An arch over a toy robot's program ring carries its head and swings back for access. This is the arch's left half; 100,000 a year.

In mm: (x rearward, y up) from the floor under the axle, z out from the joint with the right half.

- Ring centre (27.5, 101). Pegs sweep radius 48 up to z 4.5; side pegs sweep radius 33 up to z 18.7.
- Hinge pin 4.4 across, (88, 93), z 8.7 to 15.7. Swing 70°, stopped by the corner of a box at (91, 85), which reaches out to z 13.
- Closed, the leg's foot rests on the upper flank of a chassis arm 17 wide, which runs out from the ring's centre at -31°, from radius 35 to 58, z 9.5 to 17.
- Latch hook 2.8 wide, entering from outside to z 15, 11.5 from (84, 81.5) towards 146°.
- Neck eye 7 across, 5.2 thick, on the right half's spigot at (27, 157.3).
- Screws 2.3 × 8 at (27, 157.3) and (67, 142).
- Accessory tubes: 6.4 across at (45.5, 157.5) to z 32; 4.8 at (77.5, 152) to z 21; 8 at (92, 103) to z 18.
- Lifting by the head: 4 N, shared by both halves.

The arch has to clear the pegs, yet stay slim beside them. Its crown passes over the rim at radius 52 mm, 4 mm outside the pegs. The leg lies between z 9 and 16 mm, beside the rim pegs, so it can come in to radius 44.5 mm and still clear the side pegs.

I make it an open shell of injection-moulded ABS, mostly 1.6 mm thick. The joint plane lets the hollow draw inward and the tubes outward, without side cores.

A 12 mm hub surrounds the hinge pin with a 4.6 mm bore. A heel beside it meets the box at 70° and takes the stop away from the thin leg. The latch hook drops into a slot through the leg's wall.

At the neck, a recess 2.6 mm deep takes half of the eye, and the screw there clamps the halves round it. The second screw closes the arch at the back. The accessory tubes are cored out to avoid thick sections.

CAD program (build123d, mm):

```python
"""Arch left."""

import math
from build123d import *

def polar(radius, angle, about=(0, 0)):
    return about[0] + radius * math.cos(math.radians(angle)), about[1] + radius * math.sin(math.radians(angle))


def bearing(a, b):
    return math.degrees(math.atan2(b[1] - a[1], b[0] - a[0]))


def turned(point, angle, about=(0, 0)):
    return polar(math.dist(about, point), bearing(about, point) + angle, about)


WALL, RIB = 1.6, 1.2
DRAFT, FINE = 1, 0.6  # degrees: open walls; deep walls, ribs and bores
PLAY = 0.2
GAP = 0.2
CLEAR = 2.6
HEAD_ROOM = 5.2
UNDER_HEAD = 2.4
RING = (27.5, 101)
CLIP_ANGLES = (222, -31)
ARM_W = 17
BOX_HALF = 13
HINGE, HINGE_D, ARCH_SWING = (88, 93), 4.4, 70
CROWN_R, CROWN_HALF, CROWN_TOP, LEG_R, LEG_IN, LEG_OUT = (52, 64), 10, 162, (44.5, 63), 9, 16
ARCH_SCREWS = [(27, 157.3), (67, 142)]
ARCH_TUBES = [((45.5, 157.5), 6.4, 32), ((77.5, 152), 4.8, 21), ((92, 103), 8, 18)]  # place, diameter, reach; the first is on the left only
TAB_AT = (84, 81.5)
TAB_ANGLE = -34
TAB_W = 4.4
TAB_HOOK = 11.5
NECK = (24.5, 169)
NECK_EYE = 7
NECK_HALF = 2.6


def disc(at, d):
    return Sketch([Face(Wire.make_circle(d / 2, Plane(origin=(*at, 0))))])


def patch(points, r=0):
    with BuildSketch() as sketch:
        area = sum(a[0] * b[1] - a[1] * b[0] for a, b in zip(points, [*points[1:], points[0]]))
        Polygon(*(points if area > 0 else points[::-1]), align=None)
        if r:
            fillet(sketch.vertices(), r)
    return sketch.sketch


def oblong(x0, x1, y0, y1, r=0):
    return patch([(x0, y0), (x1, y0), (x1, y1), (x0, y1)], r)


def strip(a, b, width):
    with BuildSketch() as sketch:
        with Locations(Location(((a[0] + b[0]) / 2, (a[1] + b[1]) / 2), bearing(a, b))):
            SlotCenterToCenter(math.dist(a, b), width)
    return sketch.sketch


def curved(*steps):
    """An outline through points; a pair of points is an arc through the first to the second."""
    with BuildSketch() as sketch:
        with BuildLine():
            last = steps[0]
            for step in (*steps[1:], steps[0]):
                if isinstance(step[0], tuple):
                    ThreePointArc(last, *step)
                    last = step[1]
                elif math.dist(last, step) > 1e-6:
                    Line(last, step)
                    last = step
        make_face()
    return sketch.sketch


def sector(r0, r1, a0, a1, about=(0, 0)):
    mid = (a0 + a1) / 2
    return curved(polar(r0, a0, about), polar(r1, a0, about), (polar(r1, mid, about), polar(r1, a1, about)), polar(r0, a1, about), (polar(r0, mid, about), polar(r0, a0, about)))


def inset(outline, by=WALL):
    with BuildSketch() as sketch:
        add(outline)
        offset(amount=-by, kind=Kind.INTERSECTION)
    return sketch.sketch


def prism(outline, z0, z1, lean=DRAFT):
    """The outline at z0, drawn to z1; it narrows on the way by the draft."""
    solids = []
    for face in outline.faces():
        solid = Solid.extrude(Pos(Z=z0) * face, (0, 0, z1 - z0))
        walls = [f for f in solid.faces() if abs(f.normal_at().Z) < 0.5]
        solids.append(solid.draft(walls, Plane((0, 0, z0), z_dir=(0, 0, z1 - z0)), lean) if lean else solid)
    return Part(solids)


def pad(outline, z0, z1, lean=DRAFT):
    add(prism(outline, z0, z1, lean))


def pocket(outline, z0, z1, lean=DRAFT):
    add(prism(outline, z0, z1, lean), mode=Mode.SUBTRACT)


def hole(at, d, z0, z1):
    pocket(disc(at, d), z0, z1, 0)


def top_edges(solid):
    return solid.faces().sort_by(Axis.Z)[-1].outer_wire().edges()


def screw_seat(at, top, face=0.0):
    """Counterbore and clearance hole for a screw that comes from +Z."""
    pocket(disc(at, HEAD_ROOM + 0.4), top, face + UNDER_HEAD, FINE)
    hole(at, CLEAR, face, face + UNDER_HEAD)


def arch_half(tubes):
    on = lambda r, a: polar(r, a, RING)
    foot = lambda along: turned((RING[0] + along, RING[1] + ARM_W / 2 + 0.05), CLIP_ANGLES[1], RING)
    crown = curved((23.5, 153), (17, 159), (21, CROWN_TOP), (46.8, CROWN_TOP), (on(CROWN_R[1], 56), on(CROWN_R[1], 36.5)), on(CROWN_R[0], 36.5), (on(CROWN_R[0], 70), (23.5, 153)))
    leg = curved(on(CROWN_R[0] - 0.6, 49), on(CROWN_R[0] - 0.6, 38), on(LEG_R[0], 34), (on(LEG_R[0], 8), foot(43.6)), foot(52), (80, 88), HINGE, on(LEG_R[1], -2), (on(LEG_R[1], 22), on(LEG_R[1], 46)), on(59, 51))
    panel = curved((78.4, 97), (84, 94.4), on(61.6, 0), (on(62.4, 20), on(62.4, 39)), on(58, 39.5), on(58.6, 30.5), on(52, 26.5), (on(51.4, 11), (78, 99)))
    eye = patch([(74.4, 116), (81.4, 116), (83.2, 113), (92, 112.5), (92, 121.5), (74, 122)]) + disc((92, 117), 9.4)
    shell = prism(crown, 0, CROWN_HALF, FINE)
    with BuildPart() as arch:
        add(shell.solid().chamfer(0.8, None, top_edges(shell)))
        pad(leg, LEG_IN, LEG_OUT)
        pad(panel, LEG_OUT, LEG_OUT + 3, 12)
        pad((inset(leg, GAP) - inset(leg, RIB + GAP)) & sector(LEG_R[0] - 1, 53.4, -4, 40.5, RING), LEG_OUT, LEG_OUT + 1.2, 3)  # rim
        pad(patch([(73.4, 132), (70.7, 125.7), (75.6, 123.6), (79, 129.5)]), LEG_OUT, LEG_OUT + 1.5, 12)  # step in the panel's notch
        pad(sector(58.8, 63.5, 51.5, 66, RING), LEG_IN, LEG_OUT + 1.5)  # shoulder, and the ribs that run down from it
        for r, end in ((59.2, 47), (61.4, 38)):
            pad(sector(r, r + RIB, end, 52, RING), LEG_IN, LEG_OUT + 1, FINE)
        pad(patch([(19.6, 159.2), (22, 161), (32.6, 161), (33.4, 154), (24.4, 154.2)]), CROWN_HALF, CROWN_HALF + 2, 30)  # facet round the neck's screw
        pad(strip(on(63.6, 43), ARCH_TUBES[1][0], 2.4), 0, LEG_IN - 0.5)  # fin of the outer tube
        pad(oblong(66.5, 80, 116, 122), LEG_OUT - 1, LEG_OUT + 2, 0)  # strap, and an eye for an accessory
        pad(eye, LEG_IN, LEG_OUT + 6)
        hub = prism(disc(HINGE, 12), LEG_IN, 26)
        add(hub.solid().chamfer(0.6, None, top_edges(hub)))
        heel = Location(HINGE, ARCH_SWING - 59.6) * (strip((0, 0), (9, 0), 3) + patch([(0, 0), (9.6, 1.2), (3, 5)]))
        pad(heel, LEG_IN, BOX_HALF - 0.2, FINE)  # it meets the switch box when the arch is open
        for at, d, out in tubes:
            pad(disc(at, d + 0.3), 0 if d < 5 else LEG_IN, out, FINE)
        for at, d, _ in tubes[:-2]:  # the long tube's cone
            pad(disc(at, d + 2.2), LEG_IN, 2 * LEG_IN, 6)
            pocket(disc(at, d - 1.8), CROWN_HALF - WALL, CROWN_HALF + 2.6)
        for at, out in zip(ARCH_SCREWS, (16, 19)):
            pad(disc(at, 8), LEG_IN, out, FINE)
        pad(disc((78.5, 112.5), 4.7), LEG_OUT, LEG_OUT + 5.5, FINE)
        pocket(inset(crown), 0, CROWN_HALF - WALL)
        pocket(inset(leg) - disc(HINGE, 9) - disc(ARCH_TUBES[2][0], 7) - disc(ARCH_SCREWS[1], 9.5), 0, LEG_OUT - WALL, FINE)
        pocket(sector(53.6, 59.4, -2, 25.5, RING), LEG_OUT - WALL, LEG_OUT + 1.4, 0)
        pocket(oblong(76.2, 85.4, 117.6, 120.2), LEG_OUT - WALL, LEG_OUT + 4.4)
        pocket(sector(60.3, 62, 53.5, 64, RING), CROWN_HALF - WALL, LEG_OUT, FINE)
        pocket(strip(on(60.5, 21.5), on(60.5, 25), 0.9), LEG_OUT + 3, LEG_OUT + 2.2)
        for angle in (104, 122, 140):  # blind grooves beside the hub, for looks
            pocket(Location(HINGE, angle) * oblong(6.4, 8.2, -0.5, 0.5), LEG_OUT + 3, LEG_OUT + 2.2)
        pocket(disc((92, 117), 5.6), LEG_OUT + 6, LEG_IN)
        for at, d, out in tubes:
            pocket(disc(at, d - 2.2), out, max(CROWN_HALF + 1, out - 18), FINE)
        pocket(disc(ARCH_TUBES[1][0], 2.4), 0, LEG_IN)
        pocket(strip(polar(3, 40, (78.5, 112.5)), polar(3, 220, (78.5, 112.5)), 1), LEG_OUT + 5.5, LEG_OUT + 4, 0)
        pocket(disc(HINGE, HINGE_D + PLAY), LEG_IN, 24, FINE)
        pocket(disc(HINGE, 8) - strip(polar(5, 25, HINGE), polar(5, 205, HINGE), 1.4), 26, 25.4, 0)
        pocket(Location(TAB_AT, TAB_ANGLE) * oblong(-TAB_HOOK - 2.4, 0.5 - TAB_HOOK, -TAB_W / 2, TAB_W / 2), LEG_OUT, LEG_OUT - WALL, 0)  # the tab hooks in here
        pad(disc(ARCH_SCREWS[0], 8), CROWN_HALF - WALL, NECK_HALF, FINE)
        pad(disc(ARCH_SCREWS[1], 7.8), LEG_IN + 1, 0, FINE)
        pocket(Location(NECK, bearing(NECK, ARCH_SCREWS[0])) * oblong(5, 11, -NECK_HALF, NECK_HALF) + disc(ARCH_SCREWS[0], NECK_EYE + 0.4), 0, NECK_HALF, 0)
    return arch.part


with BuildPart() as arch:
    add(arch_half(ARCH_TUBES))
    screw_seat(ARCH_SCREWS[0], 16, NECK_HALF)
    screw_seat(ARCH_SCREWS[1], 19)

result = arch.part
```
